- We need 24 a year of the part that closes one end of a hydraulic oil tank and carries that end above a machine's deck.
- Datum: deck surface z 0, tank's middle x 0.
- Tank shell: a U of 4.76 mm steel, 780 wide outside, its floor at z 665 and upper edge at z 1255.
- A lid lies on top at z 1255. A foot plate on the deck has its upper face at z 19.
- Two electric motors stand under the tank, up to z 535. Fitters must reach them from the tank's end.
- Load: half of a full tank, about 3.7 kN, and oil 590 mm deep.
- Oil-tight; vibration from the pumps.

End wall and legs can be one plate, which saves a separate stand and its joints. I cut it from 9.53 mm S355 and weld it to shell, lid and foot.

It is 800 mm wide, 10 more than the shell on each side, so that a fillet weld can run round the outside. It stands from z 19 to 1255.

A window of 600 × 485 mm, with 60 mm corners, opens the way to the motors. It stops 80 mm below the tank's floor, so the oil-tight weld keeps solid plate round it. Two legs of 100 mm remain. They carry 3.7 kN on 1,906 mm², only 2 MPa. Across the plate they are far weaker: a side push of half that load bends each leg, held at both ends over 485 mm, with 224 N·m, which is 148 MPa of the steel's 355. So this bending and the welding set the thickness, not the weight. The strip under the window ties the legs together along the foot.

The model, in OpenSCAD:

```openscad
// Tank end, drawn flat: x from the tank's middle, y up with the deck at y 975, thickness along z.

$fn = 96;

T10 = 9.53;
T19 = 19.05;
DECK_Z = 975;
TANK_LENGTH = 780;
TANK_LOW = 1640;
TANK_DEPTH = 590;

half = TANK_LENGTH / 2 + 10;
eps = 0.01;

module panel(x0, x1, y0, y1, r = 0) {
    if (r > 0)
        translate([x0 + r, y0 + r])
            offset(r = r)
                square([x1 - x0 - 2 * r, y1 - y0 - 2 * r]);
    else
        translate([x0, y0])
            square([x1 - x0, y1 - y0]);
}

difference() {
    linear_extrude(height = T10)
        panel(-half, half, DECK_Z + T19, TANK_LOW + TANK_DEPTH);

    // window
    translate([0, 0, -eps])
        linear_extrude(height = T10 + 2 * eps)
            panel(100 - half, half - 100, DECK_Z + 100, TANK_LOW - 80, 60);
}
```
